On its undriven side, a drone's camera tray turns in one small ball bearing. The part wanted here joins tray and bearing.

Measured along the tilt axis from the tray's outer face:
- The tray's cheek is 1.5 mm sheet with a 2.7 mm hole on the axis.
- The bearing, 4 x 8 x 3 mm, begins at 3 mm and ends at 6 mm. Its inner ring is 5.3 mm across outside, and nothing that turns may touch the outer ring.
- The fixed block that holds the bearing also begins at 3 mm.
- An M2.5 screw can enter from the bearing's far side, and there is room for a lock nut on the cheek's inner face.
- The tray must be held endwise both ways, as it ties the yoke's two legs together.
- Load: 10 N across the axis. Swing: 120 degrees.
- 120 a year; damp and dust.

The tray has to be fixed endwise, so I let a single M2.5 screw, with a lock nut inside the cheek, clamp everything in a row: bearing ring, stub and cheek. The stub is therefore a stepped sleeve with a 2.6 mm bore right through.

Against the cheek it has a 9 mm collar, broad enough to stand square on thin sheet. The collar stops at 2.4 mm, which keeps it 0.6 mm clear of the fixed block. A 5.2 mm step then goes on to 3 mm and meets the bearing's inner ring alone.

The journal is 3.98 mm across, so the bearing slides on by hand. It is 2.8 mm long, 0.2 mm shorter than the ring, so that the screw's head presses on the ring and not on the journal's end. A 0.3 mm chamfer leads it in.

Around the bore 0.7 mm of wall is left, which is plenty for 10 N in steel. All faces are round about one axis, so it is turned from bar. Stainless 303 cuts freely and resists the damp.

The part in CadQuery (millimetres):

```python
"""Pivot stub. The idle side's journal: one bolt clamps the inner ring, this and the tray's cheek"""

import cadquery as cq

SHIM_D = 5.2
FLANGE_T = 0.6
JOURNAL_D = 3.98
PIN_JOURNAL = 2.8
PIN_COLLAR = 3
PIVOT_STUB_D, PIVOT_STUB_BORE = 9, 2.6


def journal(body):
    """Add a tilt journal, from its collar up; the shoulder bears on the inner ring only."""
    return (
        body.faces(">Z").workplane()
        .circle(SHIM_D / 2).extrude(FLANGE_T)
        .faces(">Z").workplane()
        .circle(JOURNAL_D / 2).extrude(PIN_JOURNAL)
        .faces(">Z").edges().chamfer(0.3)
    )


stub = cq.Workplane("XY").circle(PIVOT_STUB_D / 2).extrude(PIN_COLLAR - FLANGE_T)
stub = journal(stub).faces(">Z").workplane().hole(PIVOT_STUB_BORE)

result = stub
```
